- Forms half the insulating wall of a vacuum switch bottle for 7.2 kV, with a 110 kV impulse level. Two stand end to end, with a metal ring between them.
- Datum: the bottle's ends, 165 mm apart.
- At each end a copper cap, 64 mm in diameter, has a thin lip that meets the wall 13 mm in. The lip is 62 mm outside and 60 mm inside, and is brazed on edge.
- The ring in the middle is 0.76 mm thick and 64 mm outside. It is brazed between the two walls.
- A metal shield hangs on that ring. Its shoulder is 53 mm in diameter and must pass inside the wall.
- A soft sleeve is pushed over the whole bottle, so the outside should run flush with caps and ring.
- The bottle is brazed in a furnace, holds its vacuum for life, and is then cast in epoxy.
- Needed: 1200 a year.

Few materials insulate, stay gas-tight for decades and survive a brazing furnace. Alumina does all three. It is pressed as a plain tube and fired. Firing shrinks it unevenly, so the ends are ground flat and parallel, then metallised for the braze to wet them.

The length follows from the stack: (165 − 0.76)/2 − 13 = 69.12 mm. Both halves are the same, so there is one part to press and grind, and it can go in either way up. Together they put 138 mm of ceramic between the caps, or 110/138 = 0.8 kV/mm at the impulse level.

The outside is 64 mm, flush with caps and ring. The 54 mm bore lets the shield's 53 mm shoulder pass with 0.5 mm all round. That leaves a 5 mm wall, whose end face carries the cap's 1 mm lip with 3 mm to spare inside it and 1 mm outside, room for a fillet of braze on both sides.

There are no steps or grooves, which would be costly to grind and could start cracks.

CAD program (CadQuery, mm):

```python
"""Bottle ceramic. z = 0 is the tube's own lower face: in the lower half it lies 13 mm in from the bottle's end, in the upper half on the ring."""

import cadquery as cq

BOTTLE_D = 64
BOTTLE_BORE = 54
BOTTLE_H = 165
END_CAP_T = 6
SEAL_LIP_H = 7
SHIELD_RING_T = 0.76
CERAMIC_H = (BOTTLE_H - SHIELD_RING_T) / 2 - END_CAP_T - SEAL_LIP_H


def make_bottle_ceramic():
    return (
        cq.Workplane("XY")
        .circle(BOTTLE_D / 2)
        .circle(BOTTLE_BORE / 2)
        .extrude(CERAMIC_H)
    )


result = make_bottle_ceramic()
```
